We need the rear pivot of a toy robot's two legs: one straight piece across the hips, 200,000 a year.

Measure from the robot's middle plane. On each side a fixed hip block holds it from 24.9 to 32.9 mm, in a bore that narrows outward from 4.25 to 4.1 mm. A swinging link, with a 4.15 mm bore, turns on it from 42 to 52 mm. A closed stop in the thigh stands at 52.8 mm on each side and keeps the piece from wandering out.

The thigh also swings past it between 33 and 34.6 mm, and its window's ends strike the piece at 7° each way.

Worst load: the whole 10 N of the robot on one front wheel, 35 mm ahead of the knee. The link reacts at 18 mm, so it pulls with about 20 N. Indoor use, hardly any grease, small slow swings.

The bores fix the diameter at 4 mm, which leaves 0.15 mm of play in the links and 0.1 to 0.25 mm in the blocks. Length is 105 mm: the ends stand 0.5 mm past the links' outer faces and 0.3 mm short of each stop, so no clip or groove is needed.

The link's middle overhangs the block by 14.1 mm. 20 N × 14.1 mm on a section modulus of 6.3 mm³ gives 45 MPa. Steel has ample margin, which I keep for falls that the brief doesn't put a number on.

A plain cylinder can be cut from wire on a cold header, far faster than turning, in bolt steel 23MnB4. Both ends get a 0.6 mm chamfer so that it finds four bores in a row during assembly. Zinc plating keeps rust out of the pivots.

The part in CadQuery (millimetres):

```python
"""Link pin."""

import cadquery as cq

LINK_PIN = (4, 105)

d, length = LINK_PIN
lead = 0.6

result = (
    cq.Workplane("XY")
    .workplane(offset=-length / 2)
    .circle(d / 2)
    .extrude(length)
    .faces("<Z or >Z")
    .edges()
    .chamfer(lead)
)
```
